On a mower's track drive shaft, something has to hold the sprocket's hub and the outer bearing apart while the end bolt clamps them with 25 kN. From the sprocket's middle plane, the hub ends at 45 mm and the bearing's inner ring starts at 76 mm. The shaft between them is 25 mm. The ring is 33.6 mm outside, with a seal beyond it that must stay free. The hub has a 28 mm bore with a 0.5 mm chamfer, cut by an 8 mm keyway that reaches 17.3 mm from the axis. The piece turns with the shaft in damp and mud, and its last 3 mm before the bearing run inside a cap of 46 mm bore. Quantity is 400 a year.

The gap fixes the length at 31 mm, and the 25 mm shaft sets a 25.1 mm bore that slides on by hand. What remains open is the outside diameter, and the hub's face decides it.

The chamfered bore starts at 29 mm, so only a narrow ring carries the clamp load. At 33 mm outside, with 0.5 mm edges, the contact runs from 29 to 32 mm. Less the keyway that is about 132 mm², so 25 kN makes 190 MPa. A smaller outside would thin that ring quickly, and a larger one would pass the bearing's 33.6 mm and near the seal.

It is a plain sleeve, turned from free-cutting bar, parted off and faced so that both ends are square. Zinc plating keeps rust from seizing it on the shaft.

The part in CadQuery (millimetres):

```python
"""Sprocket spacer. z = 0 is the hub's end face, 45 mm from the sprocket's middle plane; z runs toward the bearing."""

import cadquery as cq

edge_break = 0.5
small_washer_d = 33
drive_bearing = (25, 52, 15, 33.6)
beam_half = 75
sprocket_hub = 45
cheek_t = 6
cheek_out = beam_half + cheek_t
cap_t = 10
cap_out = cheek_out + cap_t

sprocket_spacer = (
    cq.Workplane("XY")
    .circle(small_washer_d / 2)
    .circle((drive_bearing[0] + 0.1) / 2)
    .extrude(cap_out - drive_bearing[2] - sprocket_hub)
    .faces("|Z")
    .edges()
    .chamfer(edge_break)
)

result = sprocket_spacer
```
